A solenoid's coil must be pressed back against its yoke so that it can't rattle at 100 Hz, yet come out with hand tools when it burns out. With z back from the pole faces, y up from the axis and x towards the open side, there is a gap from z = 7, the backs of two poles beyond y = ±6.2 and within x = ±6.7, to z = 8.5, the coil's front flange. A nose on the coil, x = ±8.4 and y = ±6, passes forward between the poles; the retainer enters from +x over two lugs that stand 1.5 mm off the flange at y = ±(2.3 to 5.7), from x = 13.6 on. 100,000 are needed a year.

The gap is only 1.5 mm and varies with the parts round it, so the retainer must be a spring. I bend one piece of 1 mm spring steel wire into a W on a wire former.

Its four legs lie above and below the nose, at y = ±6.7 and ±10.5. Each is arched: the crest bears on a pole, the ends on the flange. Seated, the arch rises 0.5 mm, which with the wire's 1 mm fills the gap. The crests are bent 4 degrees further than they sit, and that gives the preload.

The loops joining the legs at the far end turn in just under 1 mm behind the nose and snap there. That snap is light; friction from the preload does most of the holding. The bow at the open side stands 1.7 mm off the flange, so it passes the lugs without bending and gives pliers a grip. The wire is blackened.

The model, in FreeCAD:

```python
"""Coil clip."""

import math
import FreeCAD as App
import Part
from FreeCAD import Vector

POLE_W = 7
CLIP_ROOM = 1.5
BOBBIN_FRONT = POLE_W + CLIP_ROOM
LUG_H = 1.5
WIRE_D, CLIP_REACH, CLIP_INNER, CLIP_OUTER, LOOP_R = 1, 11.5, 6.7, 10.5, 1.8
BOW_X, BOW_LIFT = 11.5, LUG_H + 0.2  # the bow stands off the flange, and passes the lugs without bending
BARB_X, BARB_ANGLE = -7.6, 35  # the loops snap in behind the coil's nose
KNEE_X, TIP_L, TIP_ANGLE = 8, 4, 70
CREST_R = 6


def both_halves(upper):
    """The corners (x, y, radius) of an outline that is symmetric about the X axis."""
    return upper + [(x, -y, r) for x, y, r in reversed(upper)]


def rounded_wire(points, radii):
    """An open wire through the points, with an arc at each inner corner."""
    points = [Vector(*p) for p in points]
    edges, start = [], points[0]
    for before, corner, after, radius in zip(points, points[1:], points[2:], radii):
        u, v = (before - corner).normalize(), (after - corner).normalize()
        half = u.getAngle(v) / 2
        setback = radius / math.tan(half)
        arc_start, arc_end = corner + u * setback, corner + v * setback
        arc_mid = corner + (u + v).normalize() * (radius / math.sin(half) - radius)
        edges.append(Part.LineSegment(start, arc_start).toShape())
        edges.append(Part.Arc(arc_start, arc_mid, arc_end).toShape())
        start = arc_end
    edges.append(Part.LineSegment(start, points[-1]).toShape())
    return Part.Wire(edges)


def clip_path():
    """The wire's centre line: its crests lie on the poles, its loops and knees on the bobbin."""
    flare, crest, seat = math.radians(TIP_ANGLE), POLE_W + WIRE_D / 2, BOBBIN_FRONT - WIRE_D / 2
    barb_y = CLIP_INNER - (CLIP_REACH + BARB_X) * math.tan(math.radians(BARB_ANGLE))
    barb_z = crest - (seat - crest) * BARB_X / CLIP_REACH
    upper = [(KNEE_X + TIP_L * math.cos(flare), CLIP_OUTER + TIP_L * math.sin(flare), seat), (KNEE_X, CLIP_OUTER, seat),
             (0, CLIP_OUTER, crest), (-CLIP_REACH, CLIP_OUTER, seat), (-CLIP_REACH, barb_y, seat), (BARB_X, CLIP_INNER, barb_z),
             (0, CLIP_INNER, crest), (KNEE_X, CLIP_INNER, seat), (BOW_X, CLIP_INNER, seat - BOW_LIFT)]
    points = both_halves(upper)
    return rounded_wire(points, [LOOP_R if x else CREST_R for x, *_ in points[1:-1]])


path = clip_path()
first = path.Edges[0]
start, direction = first.valueAt(first.FirstParameter), first.tangentAt(first.FirstParameter)
profile = Part.Wire(Part.Circle(start, direction, WIRE_D / 2).toShape())
result = path.makePipeShell([profile], True, False)
Part.show(result)
```
